An operator steers a hanging gripper by a closed loop of bar. The loop is made in two halves that meet in the middle plane; this is the left one.

Datum: the drop tube's axis, at the top of the gripper's plate; y points to the rear.
- Upper end: in the middle plane at y = 53.5, 618 mm up, running sideways and lying on a clamp's flat at y = 41.
- Lower end: in the middle plane at y = −417, 216 mm up, also running sideways.
- A 54 mm square cylinder, 565 mm tall, stands inside the loop at y = −195.
- A 210 mm control pod hangs on two studs, 140 mm apart, on a straight, forward-leaning stretch.
- Force on the front crossbar: 200 N up or down, shared by both halves.
- Bare or gloved hands, eight hours a day.

Hands decide the section: 25 mm round tube is easy to grip, and its 12.5 mm radius is just the distance from the clamp's flat to the bar's centre line. A 2 mm wall in S235 is enough. The half's 100 N acts 470 mm forward of the clamp, so bending along the side stays below 47 N m / 770 mm³ = 61 MPa.

The bar runs out to 232 mm from the middle, which leaves the cylinder and its hoses free. From there it comes forward, falling 10°, then turns down at a lean of 27° to the lower crossbar. The sloping part keeps 221 mm straight between its bends, so both studs of the pod sit on straight tube.

All three bends have a radius of 115 mm, so one set of tooling makes the piece in one clamping sequence. Both ends finish square in the middle plane, ready for butt welds to the other half. The handlebar is powder coated afterwards.

CAD program (build123d, mm):

```python
"""Left handlebar."""

import math
from build123d import *

BAR_D, BAR_WALL, BAR_BEND, BAR_HALF, BAR_Z, BAR_KNEE, BAR_LOW = 25, 2, 115, 232, 618, -238, 216
BAR_DIP, BAR_RAKE = 10, 27  # the sides fall from level; the front leans from upright
CLAMP_FLAT = 41


def sin(degrees):
    return math.sin(math.radians(degrees))


def cos(degrees):
    return math.cos(math.radians(degrees))


BAR_BACK = CLAMP_FLAT + BAR_D / 2
BAR_KNEE_Z = BAR_Z - (BAR_BACK - BAR_KNEE) * sin(BAR_DIP) / cos(BAR_DIP)
BAR_SLOPE = (BAR_KNEE_Z - BAR_LOW) / cos(BAR_RAKE)
CUT = Mode.SUBTRACT
X = Vector(1, 0, 0)


def handlebar_corners(side):
    low = BAR_KNEE - BAR_SLOPE * sin(BAR_RAKE)
    return [(0, BAR_BACK, BAR_Z), (side * BAR_HALF, BAR_BACK, BAR_Z), (side * BAR_HALF, BAR_KNEE, BAR_KNEE_Z), (side * BAR_HALF, low, BAR_LOW), (0, low, BAR_LOW)]


side = -1

corners = handlebar_corners(side)
with BuildPart() as bar:
    with BuildLine() as path:
        corners, last = [Vector(c) for c in corners], Vector(corners[0])
        for a, b, c in zip(corners, corners[1:], corners[2:]):
            into, out = (b - a).normalized(), (c - b).normalized()
            leg = BAR_BEND * math.tan(math.radians(into.get_angle(out) / 2))
            Line(last, b - into * leg)
            TangentArc(b - into * leg, last := b + out * leg, tangent=into)
        Line(last, corners[-1])
    with BuildSketch(Plane(corners[0], z_dir=X * side)):
        Circle(BAR_D / 2)
        Circle(BAR_D / 2 - BAR_WALL, mode=CUT)
    sweep(path=path.line)

result = bar.part
```
